The base of a bench machine has a removable 5 mm deck, and three of these members carry it from side to side. Design one that serves all three places; we need 1,200 a year.

Datum: middle of the span, deck's underside, member's centreline. The side members' inner faces are 580 mm apart. At each end two M5 screws enter along the member, 9 and 31 mm below the deck, and reach 10 mm in. The deck is held by M4 screws on the centreline, 80 and 170 mm either side of the middle, which reach 7 mm below its underside.

Room is 21.5 mm front to back and 41 mm down, where a fan begins under the rearmost member; cables begin 1 mm lower. Take 300 N at mid-span, the whole of deck and loaded tables on one member. The place is dry and indoors.

Twelve hundred equal lengths with screws in both ends suit an extrusion in 6063-T6, because the section can carry the end holes itself. It is a 20 x 40 mm tube with 2.5 mm walls, sawn to 580 mm.

At mid-span M = 300 x 580 / 4 = 43,500 N mm. With I = 53,000 mm⁴ for the plain tube, the stress is 43,500 x 20 / 53,000 = 16 MPa and the sag about 0.3 mm.

An 8 mm rib stands inside on the top wall and another on the bottom wall. Each holds an open port of 4.2 mm, the tapping size for M5, so the ends are only tapped. The ports open toward the middle, which saves the die two thin closed cores.

The deck's M4 screws would find 2.5 mm of thread in the wall alone. Over the upper rib they get their full 7 mm and end just at the port. The section is the same either way up until the deck holes are drilled.

The part in CadQuery (millimetres):

```python
"""Cross member. Carries the deck. The origin is the middle of the section at mid-span, 20 mm below the deck's underside."""

import cadquery as cq

BOTH = (-1, 1)
TAP_DRILL = {3: 2.5, 4: 3.3, 5: 4.2, 6: 5, 8: 6.8}

BASE_HALF = 315
SIDE_T, MEMBER_W = 5, 20
INNER_HALF = BASE_HALF - SIDE_T
DECK_HALF = INNER_HALF - MEMBER_W
MEMBER_WALL = 2.5
CROSS_H = 40
CROSS_PORT = 11
TABLE_X = 125
DECK_SCREWS = [(side * TABLE_X + dx, 0) for side in BOTH for dx in (-45, 45)]

length = 2 * DECK_HALF
start = cq.Workplane("YZ", origin=(-DECK_HALF, 0, 0))

# Rectangular tube
outside = start.rect(MEMBER_W, CROSS_H).extrude(length).edges("|X").fillet(0.5)
inside = (
    start.rect(MEMBER_W - 2 * MEMBER_WALL, CROSS_H - 2 * MEMBER_WALL)
    .extrude(length)
    .edges("|X")
    .fillet(1)
)
part = outside.cut(inside)

# Open screw ports, one under the top wall and one over the bottom wall
low, high = CROSS_PORT - 4, CROSS_H / 2 - 1
port = (
    start.center(0, (low + high) / 2)
    .rect(8, high - low)
    .extrude(length)
    .edges("|X and <Z")
    .fillet(3.5)
    .cut(start.center(0, CROSS_PORT).circle(TAP_DRILL[5] / 2).extrude(length))
    .cut(start.center(0, CROSS_PORT - 3).rect(0.6 * TAP_DRILL[5], 6).extrude(length))
)
part = part.union(port).union(port.mirror("XY"))

# M5 threads in the ends of the ports
for side in BOTH:
    part = part.cut(
        cq.Workplane("YZ", origin=(side * DECK_HALF, 0, 0))
        .pushPoints([(0, -CROSS_PORT), (0, CROSS_PORT)])
        .circle(5 / 2)
        .extrude(-side * 13)
    )

# M4 threads for the deck screws, through the top wall and its port
part = part.cut(
    cq.Workplane("XY", origin=(0, 0, CROSS_H / 2))
    .pushPoints(DECK_SCREWS)
    .circle(4 / 2)
    .extrude(-(CROSS_H / 2 - CROSS_PORT + 4))
)

result = part
```
